Warm air from a 92 mm fan, 87 m³/h, must be led over an instrument's electronics to its rear panel. The duct above is open below, and this part closes it. With x to the right and y back from the centre of the instrument's sample block and z up from the bench, the duct's inner sides are at x = -47 and 78 and its roof is at z = 142.5. Its sides end at z = 90 behind y = 143, but run down to z = 41 in front of it, where the fan's outlet is at y = 116. A power supply, its top at z = 86, begins at y = 145.5; the chassis floor is at z = 40 and the rear panel at y = 411. M3 screws come from outside through the duct's sides at y = 170 and 385, z = 99. The air is the only load. 1,500 a year.

Only air presses on this part, so 1 mm galvanised sheet, laser-cut and bent, is enough.

The floor lies at z = 90, level with the ends of the duct's sides and 4 mm over the power supply. With the roof it leaves a passage 51.5 mm high and 125 mm wide, about 6,400 mm². That is more than the open ring of the fan, about 5,000 mm².

At the front the sheet turns down at y = 143, between fan and supply, and ends 1 mm above the chassis floor. This wall blocks the fan's lower half, so that air has to rise over the step; the 26 mm in front of it gives room to turn. The wall is widened to within 0.3 mm of the duct's sides to limit leaks.

Both long edges turn up 16 mm inside the duct and carry four pressed-in M3 nuts, because the screws come from outside. The rear edge stops 0.5 mm short of the panel.

The model, in FreeCAD:

```python
"""Exhaust floor."""

import FreeCAD as App
import Part
from FreeCAD import Vector

SHEET = 2
DUCT_T = 1
M3_CLINCH = 4.2
FLOOR_Z = 38
FLOOR_TOP = FLOOR_Z + SHEET
BACK_Y = 411
DUCT_HALF = 79
DUCT_Y = (-48, 91)
EXHAUST_X, EXHAUST_Y, EXHAUST_Z = (-48, DUCT_HALF), (DUCT_Y[1] + 0.5, 143, BACK_Y - 0.5), 90  # sides; front, step and mouth; floor
EXHAUST_SEAM = [(y, EXHAUST_Z + 9) for y in (170, 385)]


def holes(x, diameter, places, depth=SHEET + 1):
    """Round holes both ways from a side plane, at (y, z) places."""
    return [Part.makeCylinder(diameter / 2, 2 * depth, Vector(x - depth, y, z), Vector(1, 0, 0)) for y, z in places]


t, z, (_, step, back), low = DUCT_T, EXHAUST_Z, EXHAUST_Y, FLOOR_TOP + 1
left, right = EXHAUST_X[0] + t, EXHAUST_X[1] - t

# Floor with its two upright sides
length = back - step - 3
outer = Part.makeBox(right - left, length, 16, Vector(left, step + 3, z))
outer = outer.makeFillet(2 * t, [e for e in outer.Edges
                                 if e.BoundBox.YLength > 1 and e.CenterOfMass.z < z + 0.1])
inner = Part.makeBox(right - left - 2 * t, length + 2, 16, Vector(left + t, step + 2, z + t))
inner = inner.makeFillet(t, [e for e in inner.Edges
                             if e.BoundBox.YLength > 1 and e.CenterOfMass.z < z + t + 0.1])
channel = outer.cut(inner)

# Step down at the front
width = right - left - 4 * t
outer = Part.makeBox(width, 10 + t, z + t - low, Vector(left + 2 * t, step - t, low))
outer = outer.makeFillet(2 * t, [e for e in outer.Edges
                                 if e.CenterOfMass.y < step - t + 0.1 and e.CenterOfMass.z > z + t - 0.1])
inner = Part.makeBox(width + 2, 10 + t, z - low + 1, Vector(left + 2 * t - 1, step, low - 1))
inner = inner.makeFillet(t, [e for e in inner.Edges
                             if e.CenterOfMass.y < step + 0.1 and e.CenterOfMass.z > z - 0.1])
front = outer.cut(inner)

# The step is wider below the bend
apron = Part.makeBox(right - left - 0.6, t, z - low - 3, Vector(left + 0.3, step - t, low))

floor = channel.multiFuse([front, apron]).removeSplitter()
for x in (left, right):
    floor = floor.cut(holes(x, M3_CLINCH, EXHAUST_SEAM))

result = floor
Part.show(result)
```
